- A stub axle on the side of a robot joint opposite its drive, so that the moving fork is held at both ends.
- It stands in an aluminium wall with an 8 mm H7 hole. The thinnest wall is 3 mm, with electronics behind it. Datum: the wall's outer face.
- It carries a ball bearing from 1.5 mm outward. Eight of the twelve in each robot take a 10 x 19 x 5 mm bearing, and four a 10 x 15 x 4 mm one, whose inner ring is 11.6 mm across. One pin should serve both.
- Radial load: about 400 N at the middle of the bearing. The pin doesn't turn.
- The bearing is pressed on while the wall's back can still be supported.
- 1,200 a year, some near the floor.

One pin for two bearings means a 10 mm journal as long as the wider one, 5 mm. The narrow bearing simply leaves 1 mm of it bare. The journal is 10.01 mm, a light press.

The shank is 8.03 mm for a firm press in the hole, and 3 mm long, so it ends flush with the thinnest wall. That is short for a side load. A collar between shank and journal therefore bears on the wall's face and resists tilting. It is 1.5 mm thick, which sets the bearing's distance, and 11.4 mm across, which keeps it inside the smaller inner ring.

With 400 N acting 4 mm from the wall, the shank bends at 400 x 4 / 50.8 = 31 MPa. Strength is no problem, so the choice is 303 stainless: it turns cleanly and doesn't rust near the floor. Both ends have chamfers for pressing.

The model, in CadQuery:

```python
"""Idler pin."""

import cadquery as cq

IDLER = (10, 19, 5)
PROUD = 1.5
PRESS = 0.03
LEAD_IN = 0.4
IDLER_SHANK = 8
IDLER_BOSS = (13, 3)


def idler_pin_profile():
    shank, journal = (IDLER_SHANK + PRESS) / 2, (IDLER[0] + 0.01) / 2
    top = PROUD + IDLER[2]
    return [(0, top), (journal - LEAD_IN, top), (journal, top - LEAD_IN), (journal, PROUD), (5.7, PROUD), (5.7, 0), (shank, 0),
            (shank, 0.3 - IDLER_BOSS[1]), (shank - 0.3, -IDLER_BOSS[1]), (0, -IDLER_BOSS[1])]


profile = idler_pin_profile()

result = cq.Workplane("XZ").polyline(profile).close().revolve(360, (0, 0, 0), (0, 1, 0))
```
